Design the rotating nut that turns an actuator's torque into stem thrust on a gate valve. Heights are from the actuator's mounting face, up positive.

- **Stem:** stainless, Tr18 × 4 left-hand, does not turn. At full lift its thread begins at -57.7 mm.
- **Housing:** 32 mm journal hole from -68 to -56.3 mm, then 60.2 mm bore. A grease nipple enters the side at -30.5 mm.
- **Thrust rings:** hardened steel, 48 × 60 mm, with 32.3 mm between them, from -53.3 to -21 mm.
- **Retainer:** 44.2 mm bore from -18 to 4 mm. Keep grease in and rain out here.
- **Actuator:** five claws, each 35° wide, in a 45 mm socket, reaching down to 5 mm.

The drive gives 90 N·m, which can mean 22 kN of thrust either way. Friction on the thrust rings is wanted: it limits that thrust, so don't add rolling bearings. We make 2,000 valves a year, with one nut in each.

Brass runs on a stainless stem without galling, and this shape is nearly all round, so the nut is turned from CW617N bar.

The collar, 59 mm across and 32 high, leaves 0.3 mm of end play. It bears on the rings at a mean radius of 27 mm. At 22 kN its 924 mm² face carries 24 MPa.

The thread is 36 mm long. At full lift the stem's relief lies in its lower end and about 30 mm stays engaged, so the worst flank pressure is 22,000 / (π × 16 × 2 × 7.4) = 30 MPa.

A waist 18 mm wide round the collar holds grease from the nipple. Drilled 3 mm ways lead from it to the thread and both thrust faces.

The upper shank is 44 mm across, with a groove for a 41 × 2 mm O-ring that the retainer squeezes by 20%. At the top, five slots 37° wide and 6 mm deep take the actuator's claws, with 2° of play. They are open at the end and outside, so a plain cutter can mill them.

CAD program (CadQuery, mm):

```python
"""Stem nut, drawn upward from its lower end (z = 0), which lies 64 mm below the actuator's mounting face."""

import math
import cadquery as cq

FLANGE_D = 165
EDGE = 0.5  # chamfer of turned edges
BODY_TOP = 108
JOINT_GAP = 1.7
JOURNAL_D = 32
CLAWS, CLAW_D, CLAW_BORE, CLAW_H, CLAW_GAP, CLAW_START = 5, 44, 28, 6, 37, 7  # gap and start in degrees
THRUST_T = 3
NUT_H = 74
NUT_THREAD_L, JOURNAL_PLAY = 36, 0.1
COLLAR_D, COLLAR_Z, COLLAR_T = 59, 11, 32
WAIST_D, WAIST_L = 44, 18  # the grease room in the middle of the collar
GREASE_HOLE, GREASE_PCD = 3, 52  # from the waist to the thread and to both thrust faces
SEAL_BORE = 41
SEAL_GROOVE_W = 2.7
SEAL_Z = 52
WAIST_Z = COLLAR_Z + COLLAR_T / 2
RETAINER_SEAT = 176
SLOT_Z = 35
STEM_D = 18
PITCH = 4
FLANK = 15
CREST_PLAY = 0.25
THREAD_Z = 151
AXIS_LEVEL = FLANGE_D / 2
BONNET_LEVEL = AXIS_LEVEL + BODY_TOP + JOINT_GAP
STEM_LEVEL = AXIS_LEVEL + SLOT_Z
RETAINER_LEVEL = BONNET_LEVEL + RETAINER_SEAT
NUT_LEVEL = RETAINER_LEVEL - THRUST_T - COLLAR_T - COLLAR_Z
NUT_GROOVE_Z = (STEM_LEVEL + THREAD_Z + PITCH / 2 - NUT_LEVEL) % PITCH - 2 * PITCH


def thread_turn(floor_r, mouth_r, width):
    """One left-hand turn of a trapezoidal groove that is width wide at the pitch diameter."""
    pitch_r, slope = STEM_D / 2 - PITCH / 4, math.tan(math.radians(FLANK))
    floor, mouth = width / 2 - abs(floor_r - pitch_r) * slope, width / 2 + abs(mouth_r - pitch_r) * slope
    helix = cq.Wire.makeHelix(PITCH, PITCH, pitch_r, lefthand=True)
    return (
        cq.Workplane("XZ")
        .polyline([(floor_r, -floor), (mouth_r, -mouth), (mouth_r, mouth), (floor_r, floor)])
        .close()
        .sweep(helix, isFrenet=True)
    )


journal, collar, claw = (JOURNAL_D - JOURNAL_PLAY) / 2, COLLAR_D / 2, CLAW_D / 2
core, mouth, shoulder = (STEM_D - PITCH) / 2, STEM_D / 2 + EDGE, COLLAR_Z + COLLAR_T
groove = thread_turn(STEM_D / 2 + CREST_PLAY, core - CREST_PLAY, PITCH / 2)
spread = CLAW_D * math.tan(math.radians(CLAW_GAP / 2))

profile = [
    (core, mouth - core), (mouth, 0), (journal - EDGE, 0), (journal, EDGE), (journal, COLLAR_Z), (collar, COLLAR_Z),
    (collar, WAIST_Z - WAIST_L / 2), (WAIST_D / 2, WAIST_Z - WAIST_L / 2),
    (WAIST_D / 2, WAIST_Z + WAIST_L / 2), (collar, WAIST_Z + WAIST_L / 2),
    (collar, shoulder), (claw, shoulder),
    (claw, SEAL_Z - SEAL_GROOVE_W / 2), (SEAL_BORE / 2, SEAL_Z - SEAL_GROOVE_W / 2),
    (SEAL_BORE / 2, SEAL_Z + SEAL_GROOVE_W / 2), (claw, SEAL_Z + SEAL_GROOVE_W / 2),
    (claw, NUT_H - EDGE), (claw - EDGE, NUT_H), (CLAW_BORE / 2, NUT_H), (CLAW_BORE / 2, NUT_THREAD_L), (core, NUT_THREAD_L),
]
nut = cq.Workplane("YZ").polyline(profile).close().revolve(360, (0, 0, 0), (0, 1, 0))

cross_hole = cq.Workplane("XZ", origin=(0, 0, WAIST_Z)).circle(GREASE_HOLE / 2).extrude(COLLAR_D / 2, both=True)
thrust_holes = (
    cq.Workplane("XY", origin=(0, 0, COLLAR_Z))
    .pushPoints([(-GREASE_PCD / 2, 0), (GREASE_PCD / 2, 0)])
    .circle(GREASE_HOLE / 2)
    .extrude(COLLAR_T)
)
nut = nut.cut(cross_hole).cut(thrust_holes)

gap = (
    cq.Workplane("XY", origin=(0, 0, NUT_H))
    .polyline([(0, 0), (CLAW_D, -spread), (CLAW_D, spread)])
    .close()
    .extrude(-CLAW_H)
)
for i in range(CLAWS):
    nut = nut.cut(gap.rotate((0, 0, 0), (0, 0, 1), CLAW_START + i * 360 / CLAWS))

for rise in range(0, NUT_THREAD_L + 3 * PITCH, PITCH):
    nut = nut.cut(groove.translate((0, 0, NUT_GROOVE_Z + rise)), clean=False)

result = nut
```
